- Job: the moving jaw of an air toggle clamp that grips the edge flange of a car panel.
- Datum: the clamp's shaft. "Down" runs along the arm, "ahead" is square to it.
- Seat: the arm's front, 20 wide, from 82 to 125 down. With its shims it lies 2 behind the shaft's axis. Two M6 screws come from the arm at 92 and 112 down and enter 12 mm.
- Fixed jaw: its plane stands at 35° to the arm and passes 47.3 from the shaft, on the near side of the sheet. It covers 92 to 132 from the foot of that perpendicular and is at least 25 wide.
- Shut, the finger stops 0.5 from the jaw, flat to it. The sheet is 1 mm.
- Torque 120 N m; opens 90°.
- 80 a year, 300 grips a day each.

The gripping face must lie flat on the sheet, so it is cut at 35° to the arm. It starts 12 ahead of the shaft's axis and ends in a toe 32 ahead and 129 down. It meets the jaw over about 30 mm. At the middle of that, 107 from the shaft, 120 N m gives 1.1 kN, or some 1.9 MPa on the sheet.

The sheet's reaction pushes the finger back against its arm, so the upper part needs only 14 mm of depth. The upper M6 thread runs through it. The lower one is blind, 15.5 deep, and stops about 4 mm short of the gripping face, which stays whole.

The profile is flat, so it is cut by laser from 20 mm C45, as wide as the arm. In plate this thick a laser's edge can be some 0.3 mm out of square, and the finger would then bear on one side only. So the cut leaves 1 mm on the seat and on the gripping face, and both are milled square to the plate before drilling. After drilling and tapping it is hardened to 32 HRC against wear by sheet edges, tumbled and blackened.

CAD program (FreeCAD, mm):

```python
"""End finger. Its slanted face lies flat under the jaw when the clamp is shut."""

import math
import FreeCAD as App
import Part
from FreeCAD import Vector

PITCH = {4: 0.7, 5: 0.8, 6: 1, 8: 1.25, 10: 1.5, 12: 1.75, 16: 2, 9.73: 0.907, 13.16: 1.337}
SHIM_T = 3  # every shim is a pack of leaves from 0.1 to 1, made up at assembly and drawn as one
ARM_FACE = -5
ARM_HOLES = (-92, -112)
FINGER_T, FINGER_TOP, FINGER_BACK = 20, -82, ARM_FACE + SHIM_T
END_TILT = 55
END_TOE = (32, -129)
END_FINGER_FACE = 12
X = Vector(1, 0, 0)


def drill(piece, d, depth, along, mouths, blind=False):
    """Holes in the piece being built; a blind one ends in the drill's point."""
    for mouth in mouths:
        start = Vector(*mouth)
        piece = piece.cut(Part.makeCylinder(d / 2, depth, start, along))
        if blind:
            core = d - PITCH.get(d, 0)
            piece = piece.cut(Part.makeCone(core / 2, 0, 0.3 * core, start + along * depth, along))
    return piece


def outline(*points):
    """A polygon; a third number rounds that corner."""
    corners = [Vector(p[0], p[1], 0) for p in points]
    bends = []
    for i, p in enumerate(points):
        corner = corners[i]
        if len(p) == 3:
            r = p[2]
            u = (corners[i - 1] - corner).normalize()
            v = (corners[(i + 1) % len(corners)] - corner).normalize()
            half = u.getAngle(v) / 2
            setback = r / math.tan(half)
            middle = corner + (u + v).normalize() * (r / math.sin(half) - r)
            bends.append((corner + u * setback, middle, corner + v * setback))
        else:
            bends.append((corner,))
    edges = []
    for i, bend in enumerate(bends):
        edges.append(Part.LineSegment(bends[i - 1][-1], bend[0]).toShape())
        if len(bend) == 3:
            edges.append(Part.Arc(*bend).toShape())
    return Part.Face(Part.Wire(edges))


def plate(sketch, thickness):
    """A flat piece about z = 0."""
    return sketch.translated(Vector(0, 0, -thickness / 2)).extrude(Vector(0, 0, thickness))


(x, y), face = END_TOE, END_FINGER_FACE
heel = y + (x - face) * math.tan(math.radians(END_TILT))
finger = plate(outline((FINGER_BACK, FINGER_TOP), (FINGER_BACK, y - 4, 4), (x - 6, y - 4, 3), (x, y, 2), (face, heel, 4), (face, FINGER_TOP, 3)), FINGER_T)
finger = drill(finger, 6, face - FINGER_BACK, X, [(FINGER_BACK, ARM_HOLES[0], 0)])
finger = drill(finger, 6, 15.5, X, [(FINGER_BACK, ARM_HOLES[1], 0)], blind=True)

result = finger
Part.show(result)
```
